Two conductors, plus and minus, run along a drone's spine and feed eight motors from three 44.4 V packs. We need two a year.

Measure from the front end. Four plastic blocks, 38 mm long, hold the bar in slots 10.8 × 4.8 mm at 43, 408, 819 and 1,124 mm; it is pushed in from behind. Motor leads have M4 ring lugs of tinned copper, one 26 mm before and one 26 mm behind each block's middle. Small feeds, also M4, join at 6, 140 and 162 mm. The packs' M5 lugs join at 874, 938 and 1,003 mm. All lugs sit on the underside; at the M4 ones there is no good reach above the bar.

Each motor draws 25 A in loaded hover and more than twice that for seconds. Metal parts and other cables are close by. Outdoors, with some damp.

Six motors lie ahead of the packs, so the bar carries at most 150 A in hover. The slots allow 10 × 4 mm. In copper that is 40 mm², or 3.8 A/mm², and the drop to the front motors is only about 30 mV. Copper also matches the lugs, so damp has no second metal to attack.

The 11 M4 holes are tapped in the bar, since a nut can't be reached there; 4 mm of copper gives more than five turns of thread. The packs' three holes are 5.5 mm clear for M5 bolts with nuts, which press the larger lugs harder. They leave 18 mm² beside the hole, over a few millimetres only.

The bar is 1,156 mm long, 6 mm past the last lug. It is sawn, drilled and tapped, then tinned, and powder-coated 0.12 mm thick except in the threads and at the seats of the lugs and of the M5 nuts, which would work loose on powder. Coated, it still slides through the slots. The lugs on both sides of each block then keep it from shifting. Once all lugs are tight, every terminal is lacquered, with its screw or its bolt and nut: they are live, and metal parts and damp are near.

The part in CadQuery (millimetres):

```python
"""Bus bar: y runs aft from its front end, z up from its underside.

The places in STATIONS (first figure: the middle of a block), REGULATOR_LUGS, GIMBAL_LUG and PACK_LUGS count from a point 748 mm behind the front end.
"""

import cadquery as cq

M5_CLEAR = 5.5
STATIONS = [(-705, 0, 0, 359), (-340, 0, 0, 869), (71, 15, 14, 806), (376, 45, 25, 550)]
BUS_W = 10
BUS_T = 4
LUG_Y, REGULATOR_LUGS, GIMBAL_LUG = 26, (-586, -608), -742  # every lead has a lug and a screw of its own
PACK_LUGS = ((126, 0), (190, 90), (255, 90))  # place along the bar, and angle from inward to aft

ARM_LUGS = [y + end * LUG_Y for y, *_ in STATIONS for end in (-1, 1)]  # they keep the bar in its blocks
BUS_TAPS = sorted([*ARM_LUGS, *REGULATOR_LUGS, GIMBAL_LUG])
BUS_FROM, BUS_TO = BUS_TAPS[0] - 6, BUS_TAPS[-1] + 6

result = (
    cq.Workplane("XY")
    .box(BUS_W, BUS_TO - BUS_FROM, BUS_T, centered=(True, False, False))
    .faces(">Z")
    .workplane(origin=(0, 0, 0))
    .pushPoints([(0, y - BUS_FROM) for y in BUS_TAPS])
    .hole(4)  # M4
    .faces(">Z")
    .workplane(origin=(0, 0, 0))
    .pushPoints([(0, y - BUS_FROM) for y, _ in PACK_LUGS])
    .hole(M5_CLEAR)
)
```
